- Supports the fixed end of a clutch spring on a toy's crankshaft and sets the spring's working length.
- Datum: the shaft collar's face on this part's side; distances run away from the collar.
- Shaft: steel, with a knurled seat 3.2 mm across from 0 to 6.5 mm. The collar is 4.4 mm across.
- Spring: 7 mm outside, 5.8 inside, pushing with 7 N. It comes over the collar, and its end must stand at 2.0 mm.
- A fixed bearing face begins at 6.9 mm.
- Turns with the shaft at about 90 rpm, in grease.
- Fitted by an unskilled hand with a simple press. 100,000 a year.

The spring's length sets the clutch's slip torque, so it must not depend on how far someone presses. The hub therefore runs right up to the collar and stops there, which puts the flange's face at 2.0 mm every time.

The hub is 5.4 mm across, so its first 2 mm enter the spring and centre it with 0.2 mm a side. The flange, 8 mm across and 1.4 mm thick, carries the whole coil.

Behind the flange the hub goes on to 6.5 mm. This uses the full knurled seat for grip and leaves 0.4 mm to the bearing face. The bore is 3.12 mm, 0.08 under the seat, a strain of 2.5 % that acetal accepts. A chamfer at the collar end starts it on the shaft.

It is moulded, with no machining after.

The part in CadQuery (millimetres):

```python
"""Spring seat. Pressed up to the shaft's collar, it sets the spring's length.

The collar's face, the brief's datum, lies at z = -5.3 here, and distances from it run toward -z.
"""

import cadquery as cq

LEAD_IN = 0.3
OUTPUT_FACES = (1.2, 4.6)
PRESS = 0.08
SHAFT_SEAT = 3.2
SHAFT_COLLAR = (4.4, 2.3)
SLEEVE_END = -3
CLUTCH_SPRING = dict(wire=0.6, outer=7, active_coils=4, free_length=15, fitted_length=8.5)  # 7 N: the greased dogs slip at about 70 N mm, four times what the dance asks
SPRING_SEAT = (8, 1.4, 4.5, 5.4)  # diameter, flange, length, hub
SEAT_FACE = OUTPUT_FACES[0] - CLUTCH_SPRING["fitted_length"]

wide, flange, length, hub = SPRING_SEAT
top = SLEEVE_END - SHAFT_COLLAR[1]

seat_flange = cq.Workplane("XY", origin=(0, 0, SEAT_FACE)).circle(wide / 2).extrude(-flange)
seat = (
    cq.Workplane("XY", origin=(0, 0, top))
    .circle(hub / 2)
    .extrude(-(top - SEAT_FACE + length))
    .union(seat_flange)
    .faces(">Z")
    .workplane()
    .hole(SHAFT_SEAT - PRESS)
    .faces(">Z")
    .edges()
    .chamfer(LEAD_IN)
)

result = seat
```
